Splash water must stay out of a cable outlet screwed under a servo motor. The outlet's rim is 33 x 32 mm with 3 mm corners and a 1.8 mm wall; from its centre, collars 5 mm across and 0.5 mm high stand round two screws at (-3.5, ±12) and hold the rim 0.5 mm off the motor. The collars stand on lands 8.6 mm wide, level with the rim, which run in from its sides to y = ±7.7. The motor's underside is flat but has a joint between two housings across it at x = 13.5, plugs fill the middle of the outlet, the brake's socket, 5.9 mm along x and 4.5 mm along y, stands on the motor at (5, -9.7), the earth lug, which its washer holds 0.6 mm off the motor, has a corner at (0.1, 8.0), and 5,000 seals are used a year.

The seal has to bridge the small step where two housings meet, with only two screws to press it. That calls for something very soft: closed-cell foam, cut from sheet on a steel-rule die.

The sheet is 0.8 mm thick. The collars stop the rim at 0.5 mm, so the foam is squeezed by 0.3 mm, or 38%, however hard the screws are driven.

The outline follows the rim. The web is 3.2 mm wide on a 1.8 mm wall, so a gasket laid a little askew still covers the rim. Notches 5.4 mm wide, open to the sides, let the collars through to metal. The web runs round the inside of each notch at 2.4 mm, which keeps the screws outside the sealed line. The middle is open for the plugs, the brake's socket and the earth lug, and the last two are why the web is narrower round the notches. At 3.2 mm, the web round the notch beside the socket would reach x = 2.4 and the socket starts at 2.05, so they would overlap by 0.35 mm. The web round the other notch would be rounded at 5.8 mm about (-3.4, 11.9), and the lug's corner is 5.2 mm from that point, so they would overlap by 0.6 mm, with only 0.6 mm of height under the lug for 0.8 mm of foam. A web of 2.4 mm clears the socket by 0.45 mm and the lug by 0.2 mm, and still covers the 1.6 mm of land outside each notch.

The part in CadQuery (millimetres):

```python
"""Outlet gasket. Drawn at its free thickness"""

import cadquery as cq

GASKET_FREE = 0.8
GASKET_WEB = 3.2
NOTCH_WEB = 2.4  # round the notches, clear of the brake's socket and the earth lug
STOP_D = 5
OUTLET_SIZE = (33, 32, 12.5)
OUTLET_SCREW_AT = (-3.5, 12)


def oblong(width, height, radius, center=(0, 0)):
    return (
        cq.Workplane("XY")
        .center(*center)
        .rect(width, height)
        .extrude(GASKET_FREE)
        .edges("|Z")
        .fillet(radius)
    )


def outlet_recess(side, width):
    x, y = OUTLET_SCREW_AT
    y0, y1 = y - width / 2, OUTLET_SIZE[1]
    return oblong(width, y1 - y0, width / 2 - 0.1, (x, side * (y0 + y1) / 2))


x, y, notch = OUTLET_SIZE[0] / 2, OUTLET_SIZE[1] / 2, STOP_D + 0.4
window = oblong(2 * (x - GASKET_WEB), 2 * (y - GASKET_WEB), 1)
gasket = oblong(2 * x, 2 * y, 3)
for side in (-1, 1):
    window = window.cut(outlet_recess(side, notch + 2 * NOTCH_WEB))
    gasket = gasket.cut(outlet_recess(side, notch))

result = gasket.cut(window)
```
